A cylindrical radar of about 0.5 kg lies under a 20 mm cross tube of a spraying drone, its axis parallel to the tube and 68 mm below it. A bracket already holds one end, and this part steadies the other. There the radar's cover, an ASA moulding 118 mm long and 98 mm across at this end, ends in a nearly flat face with a central pin, 5 mm in diameter and 4 mm long. A landing at 3 g puts about 8 N on the pin, and the motors add constant vibration. The part goes onto the tube from its end and must allow its position along the tube to be set. Spray, sun and daily washing reach it. One per machine makes 30,000 a year.

The load is small, so a glass-filled nylon moulding is enough, and it won't rust or mark the tube's coating. A flat arm 6 mm thick widens from 18 mm at the pin to 22 mm at the tube. One face is recessed by 2.8 mm, which leaves a 3.2 mm web with a rim round it and avoids a thick section.

The pin enters a 5.4 mm hole in that web. The play forgives a slightly skewed arm. The cover's growth with heat runs along the pin: warmed by 40 °C, its 118 mm lengthen by about 0.45 mm. The stay is therefore tightened 0.5 mm short of the cover's face, where the 4 mm pin still passes right through the web.

At the top, a slit collar 14 mm long grips the tube. An M3 screw through two ears closes its 1.6 mm slit, so the stay can slide up to that gap before it is tightened. The mould parts through the middle of the arm. The collar's 20.1 mm bore and the screw hole are drilled afterwards, so draft doesn't spoil the grip.

The part in build123d (millimetres):

```python
"""Radar stay. The origin is on the pin's axis, y points up to the tube, and the flat face at z = 0 goes toward the radar."""

import functools
import math
from collections import namedtuple
from build123d import *

X = Vector(1, 0, 0)
Z = Vector(0, 0, 1)
PITCH = {2.5: 0.45, 3: 0.5, 4: 0.7, 5: 0.8, 6: 1, 8: 1.25, 12: 1.75}
MOULD_DRAFT = 1
CROSS_D = 20
REAR_RADAR_DROP = 68
STAY_T = 6
RADOME_PIN = 5
Drilled = namedtuple("Drilled", "at way d depth kind", defaults=["through"])  # kind: through, ream, tap (through), blind tap, pocket


def tan(degrees):
    return math.tan(math.radians(degrees))


def rod(at, way, d, length, draft=0):
    """A cylinder, or with draft a cone that narrows along its way."""
    base = Plane(Vector(at), z_dir=Vector(way))
    return Solid.make_cone(d / 2, d / 2 - length * tan(draft), length, base) if draft else Solid.make_cylinder(d / 2, length, base)


def join(*solids):
    add(list(solids))


def cut(*solids):
    add(list(solids), mode=Mode.SUBTRACT)


def outline(points, plane=Plane.XY, radius=0):
    """A polygon on a plane; a third number rounds that corner, radius rounds the others."""
    turn = sum(a[0] * b[1] - a[1] * b[0] for a, b in zip(points, [*points[1:], points[0]]))
    with BuildSketch(plane) as sketch:
        Polygon(*[p[:2] for p in points[::1 if turn > 0 else -1]], align=None)
        for p in points:
            if r := p[2] if len(p) > 2 else radius:
                fillet(sketch.vertices().sort_by_distance(p[:2])[0], r)
    return sketch.sketch


def span(u, v):
    return [(u[0], v[0]), (u[1], v[0]), (u[1], v[1]), (u[0], v[1])]


def pad(points, plane, height, draft=0, radius=0, mode=Mode.ADD, both_ways=False):
    return extrude(outline(points, plane, radius), height, taper=draft, both=both_ways, mode=mode)


def pocket(points, plane, depth, draft=0, radius=0, both_ways=False):
    return pad(points, plane, depth, draft, radius, Mode.SUBTRACT, both_ways)


def level(z):
    return Plane.XY.offset(z)


def tap_drill(hole):
    """Diameter and full depth of the drill that goes before a tap."""
    return hole.d - PITCH[hole.d], full_depth(hole) + 2 * PITCH[hole.d]


def full_depth(hole):
    """A tap runs two pitches past a through hole."""
    return hole.depth + (2 * PITCH[hole.d] if hole.kind == "tap" else 0)


def drill(holes):
    tools = []
    for hole in holes:
        at, way, lead = Vector(hole.at), Vector(hole.way).normalized(), hole.d / 4
        tools.append(rod(at - way * lead, way, hole.d, full_depth(hole) + lead))
        if hole.kind in ("tap", "blind tap", "pocket"):
            d, depth = (hole.d, hole.depth) if hole.kind == "pocket" else tap_drill(hole)
            tools[-1] = tools[-1].fuse(rod(at, way, d, depth), Solid.make_cone(d / 2, 0, 0.3 * d, Plane(at + way * depth, z_dir=way)))
    cut(*tools)


COLLAR_EAR, COLLAR_SCREW_Y = 5.5, REAR_RADAR_DROP + 16
COLLAR_BORE = Drilled((0, REAR_RADAR_DROP, 10), -Z, CROSS_D + 0.1, 26)
STAY_HOLES = [COLLAR_BORE, Drilled((COLLAR_EAR, COLLAR_SCREW_Y, STAY_T / 2), -X, 3.4, 2 * COLLAR_EAR)]


def tube_collar(middle, half):
    """A slit collar with two ears, round the rear cross tube."""
    centre = (0, REAR_RADAR_DROP, middle)
    join(*(rod(centre, way, CROSS_D + 7, half, MOULD_DRAFT) for way in (Z, -Z)))
    pad(span((-COLLAR_EAR, COLLAR_EAR), (REAR_RADAR_DROP, COLLAR_SCREW_Y + 5)), level(middle), half, 0.6, radius=2, both_ways=True)
    cut(*(rod(centre, way, CROSS_D - 0.6, half, -0.5) for way in (Z, -Z)))
    pocket(span((-0.8, 0.8), (REAR_RADAR_DROP, COLLAR_SCREW_Y + 8)), level(middle), half, -MOULD_DRAFT, both_ways=True)


@functools.cache
def radar_stay_moulding():
    with BuildPart() as stay:
        pad([(-9, -10, 8), (9, -10, 8), (11, REAR_RADAR_DROP - 4), (-11, REAR_RADAR_DROP - 4)], level(STAY_T / 2), STAY_T / 2, 2, both_ways=True)
        pocket([(-6, -7), (6, -7), (7.5, REAR_RADAR_DROP - 17), (-7.5, REAR_RADAR_DROP - 17)], level(STAY_T), -STAY_T / 2 + 0.2, 2, radius=4)
        tube_collar(STAY_T / 2, 7)
        cut(rod((0, 0, 0), Z, RADOME_PIN + 0.4, STAY_T, MOULD_DRAFT))
    return stay.part


with BuildPart() as stay:
    add(radar_stay_moulding())
    drill(STAY_HOLES)

result = stay.part
```
